Six drone arms end in blocks at 60 degree steps, starting 30 degrees from the nose, and one part on top must hold them against tipping, while a pan 50 mm lower does the same from below. Each block is 55 mm long radially and 56 mm wide, is centred 320.5 mm from the middle, and has four M5 threads at ±19.5 and ±22.5 mm; two beams also need M3 screws at (±282, ±110), with x toward the nose, and carry two gel mounts of 12 mm diameter at (255, ±110), which stand on the plate's level. Full thrust pushes every block's top inward with 4 kN, a battery deck on the same level reaches 258 mm back from the middle, cables rise inside a cover whose walls stand 326 mm out, and 100 are made a year.

Six equal inward pushes can balance one another in a closed ring, so the plate is a hexagon with its corners on the blocks. Each side then carries 4 kN of compression.

The sides run from 262 to 303 mm out. That clears the battery deck by 4 mm and the gel mounts by 1 mm, and leaves 23 mm for cables before the cover. At 41 × 4 mm the stress is only 24 MPa, but buckling decides the thickness. With 262 mm free between clamped ends, a 4 mm side buckles at about 8.7 kN; at 3 mm it would be 3.7 kN, less than the load.

At each corner a pad of 57 × 60 mm covers the block and its four screws. The plate is laser-cut from 6061-T6 and anodised. All 28 holes are plain clearance holes, 5.5 mm for the blocks and 3.4 mm for the beams, so nothing is left to tap.

The part in build123d (millimetres):

```python
"""Top plate."""

from build123d import *

BOTH = (1, -1)
CLEAR = {2: 2.2, 3: 3.4, 4: 4.5, 5: 5.5, 6: 6.6}  # ISO 273 clearance holes
ARM_ANGLES = [30 + 60 * k for k in range(6)]
STUB_START = 293
STUB_BLOCK = (55, 56, 50)
STUB_BLOCK_R, STUB_BOLTS = STUB_START + STUB_BLOCK[0] / 2, [(19.5 * i, 22.5 * j) for i in BOTH for j in BOTH]
TOP_PLATE, TOP_PLATE_T = (262, 303), 4  # apothems
BEAM_Y = 110
BEAM_HANGERS = (-282, 282)


def holes(d, places):
    with Locations(*places):
        Circle(d / 2, mode=Mode.SUBTRACT)


def spun(point, angle):
    return tuple(Vector(point).rotate(Axis.Z, angle))[:2]


BEAM_HEADS = [(x, side * BEAM_Y) for side in BOTH for x in BEAM_HANGERS]
STUB_FEET = [spun((STUB_BLOCK_R + x, y), angle) for angle in ARM_ANGLES for x, y in STUB_BOLTS]

length, width, _ = STUB_BLOCK
with BuildPart() as plate:
    with BuildSketch():
        RegularPolygon(TOP_PLATE[1], 6, major_radius=False, rotation=30)
        RegularPolygon(TOP_PLATE[0], 6, major_radius=False, rotation=30, mode=Mode.SUBTRACT)
        with PolarLocations(STUB_START + length / 2 + 1, 6, start_angle=ARM_ANGLES[0]):
            RectangleRounded(length + 2, width + 4, 3)
        holes(CLEAR[5], STUB_FEET)
        holes(CLEAR[3], BEAM_HEADS)
    extrude(amount=TOP_PLATE_T)

result = plate.part
```
